A mains cord enters the base of an electric kettle, and a tug on it must never reach the terminals. Design the piece that holds it down.

The cord is round, 6.5 mm across, with a PVC sheath. It lies over the top edge of a rib 1.6 mm thick; take that edge as height zero. Two bosses, 6 mm across, stand 8 mm to either side of the cord's centreline with their tops at 4.55 mm. They are bored for 2.9 mm thread-forming screws, whose heads are 2.4 mm high. The base's upper half closes the space at 9.25 mm.

The cord must hold against a 60 N pull. Live leads run close by. We need 200,000 a year.

The cord has to be pinched, not just covered. The clamp is a flat bar with an arch over the cord. Resting on the bosses, the arch's roof is 5.5 mm above the rib, so the 6.5 mm cord is squeezed by 1 mm and bent slightly over the rib's edge. Whether that holds 60 N is to be tested.

The bar is 23 x 7 mm and 2 mm thick, with 3.2 mm holes 16 mm apart. With a screw head on top it reaches 8.95 mm, under the 9.25 mm limit. The arch is also 2 mm thick, so the wall is even.

It is injection moulded in flame-retardant nylon (PA6), because live leads lie beside it and it stays under load. Arch and holes all open the same way, so two plain mould plates make it without slides.

The part in FreeCAD (millimetres):

```python
"""Cord clamp.

Z = 0 is the bar's underside, which rests on the bosses 4.55 mm above the rib's edge.
The cord runs along X. CORD_Z and CLAMP_Z are heights above the table, where the
rib's edge is at 6.75 mm.
"""

import FreeCAD as App
import Part
from FreeCAD import Vector

WALL = 2.0
CLEAR = 3.2
CORD_D = 6.5
CORD_Z = 9.5
CLAMP_Z = 11.3
CLAMP_Y = 8

cord_center = Vector(0, 0, CORD_Z - 0.5 - CLAMP_Z)

saddle = Part.makeCylinder(
    CORD_D / 2 + WALL, 7, cord_center + Vector(7 / 2, 0, 0), Vector(-1, 0, 0)
)
cord = Part.makeCylinder(
    CORD_D / 2, 8, cord_center + Vector(8 / 2, 0, 0), Vector(-1, 0, 0)
)
below = Part.makeBox(20, 30, 10, Vector(-10, -15, -10))

r = 7 / 2
outline = Part.Wire([
    Part.LineSegment(Vector(r, -CLAMP_Y, 0), Vector(r, CLAMP_Y, 0)).toShape(),
    Part.Arc(
        Vector(r, CLAMP_Y, 0), Vector(0, CLAMP_Y + r, 0), Vector(-r, CLAMP_Y, 0)
    ).toShape(),
    Part.LineSegment(Vector(-r, CLAMP_Y, 0), Vector(-r, -CLAMP_Y, 0)).toShape(),
    Part.Arc(
        Vector(-r, -CLAMP_Y, 0), Vector(0, -CLAMP_Y - r, 0), Vector(r, -CLAMP_Y, 0)
    ).toShape(),
])
bar = Part.Face(outline).extrude(Vector(0, 0, WALL))
for y in (-CLAMP_Y, CLAMP_Y):
    bar = bar.cut(Part.makeCylinder(CLEAR / 2, WALL + 2, Vector(0, y, -1)))

result = bar.fuse(saddle).cut(cord).cut(below).removeSplitter()
Part.show(result)
```
